- 50,000 a year: the upper shell of a pool robot. It closes the dirt tray, carries the dry pod and takes the lifting load.
- Datum: robot's centre, z = 0 on the pool floor, X along travel.
- Tray rim: ellipse 312 × 282 mm, z = 67 at the ends, 91 at the sides. Its lip stands 2.7 mm inside. The filter's rim must be held down; its top is a trough along X, radius 378, lowest at z = 72.7.
- Four latches, 28 mm wide, hook on at z = 82.5, at x = ±102, y = ±106; 14 N each.
- The pod (20 N) hangs at four points, radius 68, at 45° to X, top face z = 143. Its towers, Ø45 at the centre (with four screw lobes at 45°, out to radius 29) and Ø26 at x = −36.5, pass up through the top.
- Outlet ducts Ø66.2, flange Ø70; axes through x = ±134, z = 121.5, rising 17° outward.
- Top panel 140 × 97, seated at z = 167, held from below by four 2.9 mm screws at (−17, ±36) and (31, ±21); its vents let out the dome's air. Handle axis along Y at x = 0, z = 172.5, with 5.6 mm pivots at y = ±28 to ±35; raised, its heels stand at x = 2, y = ±37 to ±45. Loads: 80 N up, 3.2 N m against its stop.
- Sun, chlorine.

Sun and chlorine point to ASA, and the free shape to injection moulding. The wall is 2.8 mm, and about 2.3 mm in the band that goes round the tray's lip. The parting follows the arched rim, and the sprue sits on the deck at x = 30, where the top panel hides it.

The outlets rise at 17°, but I want their slides to move level. Each hole is therefore a 0.4 mm land of 67.6 mm diameter that flares outward at 18°. The duct keeps 0.7 mm of clearance all round.

Four 6.6 mm bosses run down from the shell to the pod and carry 5 N each. Ten ribs, 1.9 mm thick, reach down to hold the filter's rim. Each latch gets a closed pocket with a 0.35 mm bead at its edge, which the hook must spring over.

The raised handle lands on four short ribs of the deck, so its stop load goes into the shell. A 76 × 48 mm opening lets the pod's towers through.

CAD program (build123d, mm):

```python
"""Dome."""

import functools
import math
from build123d import *

DRAFT = 0.7  # degrees, on moulded walls, ribs and bosses
WALL = 2.8  # dome and tray
SPRUE_D = 5
BOSS_D, PILOT_D, CLEAR_D = 6.6, 2.4, 3.2  # for 2.9 thread-forming screws
RIM_A, RIM_B = 156, 141
RIM_END_Z, RIM_ARCH = 67, 24
BAND_H, BAND_LEAN, BAND_WALL = 16.5, 0.4, 2.4
LEDGE_Z, LEDGE_BLEND = RIM_END_Z + BAND_H + 1, 3
PANEL_A = 70
PANEL_B = 48.5
PANEL_Z = 177.5
COLLAR_Z, COLLAR_W, DECK_Z = 170.5, 2.5, 167
PANEL_SCREWS = [(x, s * y) for x, y in ((-17, 36), (31, 21)) for s in (-1, 1)]
DOME_SPRUE_X = 30
HANDLE_Y = 34.3
HANDLE_R = 5
HANDLE_PIN_D = 5.6
HANDLE_Z = PANEL_Z - HANDLE_R
HEEL, HEEL_STOP_L, HEEL_STOP_YS = 2, 8, (HANDLE_Y + 5, HANDLE_Y + 9.2)  # the raised bail's heels, this far behind its axis, land on ribs of the deck
FRICTION_Y = HANDLE_Y - 5
DOME_ROWS = [
    (144, 131, 0, LEDGE_Z, LEDGE_Z + RIM_ARCH),
    (139, 126, 0, 102, 117.5),
    (128.5, 116, 0, 120, 128.5),
    (114, 100.5, 0.1, 135.5, 140),
    (98, 81, 0.3, 148, 150.5),
    (84, 62.5, 0.7, 157.5, 159),
    (76, 54.5, 1, 163.5, 164),
    (PANEL_A + COLLAR_W, PANEL_B + COLLAR_W, 1, COLLAR_Z, COLLAR_Z),
]
RING_POINTS, DOME_RINGS = 96, 24
MOUTH_X, MOUTH_Z, PUMP_TILT = 134, 121.5, 17
SNOUT_R, SNOUT_FACE, SNOUT_HOLE_R = 36.5, -4.4, 33.8
SNOUT_FLARE = (0.4, 0.48, 3.4)  # gain in radius a millimetre: crown, flanks, chin
SNOUT_BLEND = 18
DUCT_FLANGE_R = 35
LATCH_TURN = 49
LATCH_ROOM = 30
POCKET_X, POCKET_Z, POCKET_WALL, POCKET_EDGE, BEAD_H = -12.5, 82.5, 2.5, -3.6, 0.35
FILTER_Z = 70.5
FILTER_R = 380
FILTER_T = 2.2
LID_Z = 140
LID_T = 3
MOUNT_R = 68
MOUNT_TURNS = (45, 135, 225, 315)


def sin(degrees):
    return math.sin(math.radians(degrees))


def cos(degrees):
    return math.cos(math.radians(degrees))


def tan(degrees):
    return math.tan(math.radians(degrees))


def polar(radius, turn):
    return radius * cos(turn), radius * sin(turn)


ENDS = [Rot(0, 0, 0), Rot(0, 0, 180)]
PUMPS = [end * Plane((MOUTH_X, 0, MOUTH_Z), (-sin(PUMP_TILT), 0, cos(PUMP_TILT)), (cos(PUMP_TILT), 0, sin(PUMP_TILT))).location for end in ENDS]
LATCHES = [Pos(RIM_A * cos(t), RIM_B * sin(t), 0) * Rot(0, 0, math.degrees(math.atan2(RIM_A * sin(t), RIM_B * cos(t))))
           for t in (LATCH_TURN, 180 + LATCH_TURN, 180 - LATCH_TURN, -LATCH_TURN)]
MOUNTS = [polar(MOUNT_R, t) for t in MOUNT_TURNS]


class Turned(BasePartObject):
    """A profile of (radius, z) revolved about Z."""

    def __init__(self, *profile, mode=Mode.ADD):
        super().__init__(Solid.revolve(Face(Wire.make_polygon([(r, 0, z) for r, z in profile])), 360, Axis.Z), mode=mode)


class Post(Turned):
    """A boss, pin or hole: d across at its root, and narrower by the draft at its tip."""

    def __init__(self, d, root, tip, draft=DRAFT, mode=Mode.ADD):
        super().__init__((0, root), (d / 2, root), (d / 2 - abs(tip - root) * tan(draft), tip), (0, tip), mode=mode)


class Pilot(Turned):
    """The cored hole for a thread-forming screw, with its lead-in."""

    def __init__(self, mouth, floor, d=PILOT_D):
        lead = math.copysign(0.4, floor - mouth)
        super().__init__((0, mouth), (d / 2 + 0.4, mouth), (d / 2, mouth + lead), (d / 2 - abs(floor - mouth) * tan(0.55), floor), (0, floor), mode=Mode.SUBTRACT)


class Rib(BasePartObject):
    """A rib, block or slot: length by width at its root, and smaller by the draft at its tip."""

    def __init__(self, length, width, root, tip, draft=DRAFT, mode=Mode.ADD):
        way, less = math.copysign(1, tip - root), abs(tip - root) * tan(draft)
        base = Plane((-length / 2, way * width / 2, root), (1, 0, 0), (0, -way, 0))
        super().__init__(Solid.make_wedge(length, abs(tip - root), width, less, less, length - less, width - less, base), mode=mode)


TURNS = [t - 14 * sin(2 * t) for t in (90 + 360 * k / RING_POINTS for k in range(RING_POINTS))]  # closer together at the snouts


def rim_z(x):
    return RIM_END_Z + RIM_ARCH * max(0, 1 - (x / RIM_A) ** 2) ** 2


def rim_points(inset, rise):
    return [Vector(x := (RIM_A - inset) * cos(t), (RIM_B - inset) * sin(t), rim_z(x) + rise) for t in TURNS]


def run_out(points, z, lean):
    """The same ring carried on to a level, leaning outward by so many degrees."""
    return [Vector(p.X, p.Y, z) + Vector(polar(tan(lean) * abs(z - p.Z), t)) for p, t in zip(points, TURNS)]


def ring(points):
    return Wire([Edge.make_spline(points, periodic=True, parameters=list(range(len(points) + 1)))])


def skinned(*bands):
    """The solid inside lofts that follow one another, closed by a flat face at each end."""
    lofts = [Shell.make_loft([ring(points) for points in band], ruled=len(band) == 2) for band in bands]
    return Solid(Shell([Face(ring(bands[0][0])), *(face for skin in lofts for face in skin.faces()), Face(ring(bands[-1][-1]))])).fix()


def inward(rings, wall):
    """The rings one wall further in."""
    def normal(i, k):
        along = rings[i][(k + 1) % RING_POINTS] - rings[i][k - 1]
        return along.cross(rings[min(i + 1, len(rings) - 1)][k] - rings[max(i - 1, 0)][k]).normalized()
    return [[p - normal(i, k) * wall for k, p in enumerate(points)] for i, points in enumerate(rings)]


def oval(a, b, share, turn):
    """A point of an outline between an ellipse and a racetrack."""
    x, y = a * cos(turn), b * sin(turn)
    c, s, d = abs(x) / math.hypot(x, y), abs(y) / math.hypot(x, y), a - b
    reach = b / s if b * c < d * s else d * c + math.sqrt(b * b - (d * s) ** 2)
    grow = 1 + share * (reach / math.hypot(x, y) - 1)
    return x * grow, y * grow


def blend(a, b, width):
    """The smaller of two distances, rounded over a width."""
    return min(a, b) - max(width - abs(a - b), 0) ** 3 / (6 * width * width)


def snout_distance(x, y, z):
    back = (MOUTH_X - abs(x)) * cos(PUMP_TILT) + (MOUTH_Z - z) * sin(PUMP_TILT) + SNOUT_FACE
    up = (MOUTH_X - abs(x)) * sin(PUMP_TILT) + (z - MOUTH_Z) * cos(PUMP_TILT)
    radius = math.hypot(up, y, 0.1)
    flare = SNOUT_FLARE[1] + (SNOUT_FLARE[0 if up > 0 else 2] - SNOUT_FLARE[1]) * (up / radius) ** 2
    return -blend((SNOUT_R + flare * back - radius) / math.hypot(1, flare), back + 8, 10)


def over_snout(point, width):
    """Lifts a point of the plain dome on to the snout and its blend."""
    way = (point - Vector(0, 0, RIM_END_Z)).normalized()
    (x, y, z), (dx, dy, dz), low, high = point, way, 0, 50
    for _ in range(22):
        mid = (low + high) / 2
        low, high = (mid, high) if blend(mid, snout_distance(x + dx * mid, y + dy * mid, z + dz * mid), width) < 0 else (low, mid)
    return point + way * low


@functools.cache
def dome_rings():
    rails = [Edge.make_spline([(*oval(a, b, share, t), end + (side - end) * sin(t) ** 4) for a, b, share, end, side in DOME_ROWS]) for t in TURNS]
    rings = []
    for i in range(DOME_RINGS):
        f = i / (DOME_RINGS - 1)
        fade = min(1, 3 * f, 4 * (1 - f))  # the blend dies out at the ledge and at the collar
        rings.append([over_snout(rail @ f, 1 + SNOUT_BLEND * fade * (2 - fade)) if 0 < f < 1 else rail @ f for rail in rails])
    return rings


def dome_body(share=0):
    """Band, ledge and dome as one solid; with share 1, the room inside them."""
    rings = dome_rings()
    if share:
        first, *rings, last = inward(rings, share * WALL)
        foot = [p + (p - q) * ((p.Z - o.Z + share * BAND_WALL) / (q.Z - p.Z)) for o, p, q in zip(dome_rings()[0], first, rings[0])]
        rings = [foot, *rings, [Vector(p.X, p.Y, COLLAR_Z - share * 1.5) for p in last]]
    band = rim_points(BAND_LEAN + share * (BAND_WALL - 0.2), BAND_H - share * BAND_WALL)
    skirt = [run_out(band, 54 - 2 * share, 1.4 - 0.5 * share), band]
    if share:
        return skinned(skirt, [band, rings[0]], rings)
    ledge = [p + (b - p).normalized() * LEDGE_BLEND for b, p in zip(band, rings[0])]
    cove = [[a * (1 - f) ** 2 + p * (2 * f * (1 - f)) + b * f ** 2 for a, p, b in zip(ledge, *rings[:2])] for f in (1 / 3, 2 / 3)]
    return skinned(skirt, [band, ledge], [ledge, *cove, rings[1]], rings[1:])


def under_rim(rise=0):
    """All that lies below the arch of the rim."""
    with BuildPart() as under:
        with BuildSketch(Plane.XZ):
            with BuildLine():
                arch = Spline([(x, rim_z(x) + rise) for x in range(-234, 235, 13)])
                Polyline(arch @ 1, (234, -60), (-234, -60), arch @ 0)
            make_face()
        extrude(amount=220, both=True)
    return under.part


def over_filter(rise=0):
    """All that lies above the trough in which the filter sits."""
    with BuildPart() as over:
        with BuildSketch(Plane.YZ):
            with Locations((0, FILTER_Z + FILTER_R)):
                Circle(FILTER_R - rise)
            Rectangle(420, 400, mode=Mode.INTERSECT)
        extrude(amount=230, both=True)
    return over.part


def snout_hole():
    back, land = SNOUT_FACE - WALL, 0.4
    with BuildPart() as hole:  # flared from a narrow land, so that a level slide draws out of it
        Turned((0, SNOUT_FACE), (SNOUT_HOLE_R + (WALL - land) * tan(PUMP_TILT + 1), SNOUT_FACE), (SNOUT_HOLE_R, back + land), (SNOUT_HOLE_R, back), (0, back))
    return hole.part


def snout_cut():
    """Faces the snout off, sinks the duct's seat into its chin, and opens it."""
    seat = DUCT_FLANGE_R + 1
    with BuildPart() as cut:
        with BuildSketch(Plane.XY.offset(SNOUT_FACE)):
            with BuildLine():
                chin = ThreePointArc(polar(seat, 140), (-seat, 0), polar(seat, 220))
                Polyline(chin @ 1, (-5, -50), (48, -50), (48, 50), (-5, 50), chin @ 0)
            make_face()
        extrude(amount=110, taper=-3)
        add(snout_hole())
    return cut.part


def latch_pocket():
    with BuildPart() as pocket:
        Rib(-2 * POCKET_X, LATCH_ROOM - 0.6, 52, 116, -DRAFT)
        with BuildSketch(Plane.XZ) as floor:
            Polygon((POCKET_EDGE, 40), (POCKET_EDGE, POCKET_Z + BEAD_H), (-4.7, POCKET_Z + BEAD_H), (-6.1, POCKET_Z), (POCKET_X + 1, POCKET_Z),
                    (POCKET_X + 0.45, POCKET_Z + 35), (-20, POCKET_Z + 35), (-20, 40), align=None)
            fillet(floor.vertices().filter_by_position(Axis.X, POCKET_X + 0.9, POCKET_X + 1.1), 3)
        extrude(amount=LATCH_ROOM, both=True, mode=Mode.SUBTRACT)
    return pocket.part


def handle_saddle():
    with BuildPart() as saddle:  # closes a bearing of the handle from below
        Rib(HANDLE_PIN_D + 0.2, 2, DECK_Z, COLLAR_Z)
        with Locations(Pos(0, 0, HANDLE_Z) * Rot(90, 0, 0)):
            Cylinder(HANDLE_PIN_D / 2 + 0.1, 3, mode=Mode.SUBTRACT)
    return saddle.part


def dome_room(share=1):
    with BuildPart() as room:
        add(dome_body(share))
        split(bisect_by=Plane.XY.offset(DECK_Z - share * WALL), keep=Keep.BOTTOM)
        with Locations(*[pump * Pos(7, 0, 0) for pump in PUMPS]):
            Rib(87, 96, SNOUT_FACE - share * WALL, 12, 0, mode=Mode.SUBTRACT)  # end walls of the snouts
    return room.part


with BuildPart() as rests:  # hold the filter down
    for t in (0, 22, 72, 108, 158, 180, 202, 252, 288, 338):
        with Locations(Pos((RIM_A - 4) * cos(t), (RIM_B - 4) * sin(t), 0) * Rot(0, 0, t)):
            Rib(10, 1.9, rim_z(RIM_A * cos(t)) + BAND_H + 2, rim_z(RIM_A * cos(t)))
    with Locations(*LATCHES):  # and cover its notches
        Rib(2 * (POCKET_WALL - POCKET_X) + 2.4, LATCH_ROOM + 2 * POCKET_WALL + 2.4, POCKET_Z - POCKET_WALL, 114, -DRAFT)
    add(over_filter(FILTER_T), mode=Mode.INTERSECT)
with BuildPart() as room:
    add(dome_room())
    add(rests.part, mode=Mode.SUBTRACT)
    with Locations(*LATCHES):
        Rib(2 * (POCKET_WALL - POCKET_X) - 0.6, LATCH_ROOM + 2 * POCKET_WALL - 0.4, POCKET_Z - POCKET_WALL, 114, -DRAFT, mode=Mode.SUBTRACT)
    with Locations(*MOUNTS):  # carry the pod
        Post(BOSS_D, LID_Z + LID_T, DECK_Z - 3, -DRAFT, mode=Mode.SUBTRACT)
with BuildPart() as dome:
    add(dome_body())
    add(room.part, mode=Mode.SUBTRACT)
    add(under_rim(), mode=Mode.SUBTRACT)
    with BuildSketch(Plane.XY.offset(COLLAR_Z + 1)):
        SlotOverall(2 * PANEL_A + 0.8, 2 * PANEL_B + 0.8)
    extrude(amount=DECK_Z - COLLAR_Z - 1, taper=1, mode=Mode.SUBTRACT)
    with BuildSketch(Plane.XY.offset(DECK_Z)):  # way for the pod's towers, and for the air to the panel's vents
        with Locations((-14, 0)):
            RectangleRounded(76, 48, 7)
        with Locations(*PANEL_SCREWS):
            Circle(CLEAR_D / 2)
    extrude(amount=-WALL, mode=Mode.SUBTRACT)
    with Locations(*[(0, s * y) for s in (-1, 1) for y in (FRICTION_Y, HANDLE_Y - 1.7)]):
        add(handle_saddle())
    with Locations(*[(HEEL + HEEL_STOP_L / 2, s * y) for s in (-1, 1) for y in HEEL_STOP_YS]):  # stops for the handle's heels, inside its channel
        Rib(HEEL_STOP_L, 2, DECK_Z, HANDLE_Z - HANDLE_R / 2)
    with Locations((DOME_SPRUE_X, 0)):
        Post(SPRUE_D, DECK_Z, COLLAR_Z, 2)
    with Locations(*PUMPS):
        add(snout_cut(), mode=Mode.SUBTRACT)
    with Locations(*LATCHES):
        add(latch_pocket(), mode=Mode.SUBTRACT)
    with Locations(*MOUNTS):
        Pilot(LID_Z + LID_T, LID_Z + LID_T + 16)

result = dome.part
```
